A low load carrier rolls on wheels with a polyurethane tyre, 150 mm outside, 7 mm thick and 38 mm wide, moulded onto this part. The datum is the outer face of the driven shaft's flange, 60 mm across, with a 30 mm spigot 3 mm long and four M6 threads on a 48 mm circle. The tyre's middle must run 12 mm inboard of that face, close to the bearings. Inboard stand a bearing housing of 60 mm diameter, its 84 mm flange from 35 mm inward, with screw heads to 30 mm, and an arm at 45 mm. A skirt hangs 40 mm outboard. Worst loads are 700 N upright, 420 N sideways at the tread and 30 N m of torque. With two to a robot, 500 are made each year.

The tread has to run inboard of the face that carries it, over a bearing housing, so the hub is a dish. I turn it from a 6061 billet in two set-ups. Aluminium stands the moulding of the tyre and keeps the wheel light.

The rim is 136 mm outside and 40 mm wide, 1 mm more than the tyre on each side, so the mould closes on metal. It is 8 mm thick. The 120 mm room inside clears the housing's 60 mm body by 30 mm all round.

The web is 8 mm thick and lies at the outer end, so the rim reaches 32 mm inboard of the shaft's face and stays 13 mm off the arm. A 30 mm bore centres it on the spigot. Four 6.6 mm holes take the screws; 30 N m asks 30 / (4 × 0.024) = 313 N of friction at each. Eight 18 mm holes on a 90 mm circle take out 44 g, with 16 mm of web left between them.

CAD program (OpenSCAD, mm):

```openscad
// Drive hub.
// Dished over the bearing housing, so that the tread runs near the bearings. z = 0 is the rim's inboard end and z runs outboard;
// the face of the shaft's flange lies at z = 32.

$fn = 192;

WHEEL_D = 150;
WHEEL_W = 40;
TYRE_T = 7;
WHEEL_WEB = 8;
WHEEL_PCD = 48;
SEAL = [30, 47, 7];
CLEAR_6 = 6.6;  // ISO 273, medium

HUB_D = WHEEL_D - 2 * TYRE_T;
HUB_HOLE = 18;
HUB_PCD = 90;

eps = 0.01;

function circle_of(pcd, count = 4, start = 45) =
    [for (k = [0 : count - 1]) let (a = start + 360 * k / count) pcd / 2 * [cos(a), sin(a)]];

// Round holes that go down through the web.
module holes(spots, d) {
    for (p = spots)
        translate([p.x, p.y, WHEEL_W - WHEEL_WEB - eps])
            cylinder(d = d, h = WHEEL_WEB + 2 * eps);
}

// The section of the hub, with a lead-in on every outer corner.
module half_section(edge = 0.5) {
    web = WHEEL_W - WHEEL_WEB;
    bore = SEAL[0] / 2;
    outer = HUB_D / 2;
    inner = (HUB_D - 16) / 2;
    polygon([
        [inner + edge, 0], [outer - edge, 0],
        [outer, edge], [outer, WHEEL_W - edge],
        [outer - edge, WHEEL_W], [bore + edge, WHEEL_W],
        [bore, WHEEL_W - edge], [bore, web + edge],
        [bore + edge, web], [inner, web],
        [inner, edge]
    ]);
}

module drive_hub() {
    difference() {
        rotate_extrude() half_section();
        holes(circle_of(WHEEL_PCD), CLEAR_6);
        holes(circle_of(HUB_PCD, 8, 0), HUB_HOLE);
    }
}

drive_hub();
```
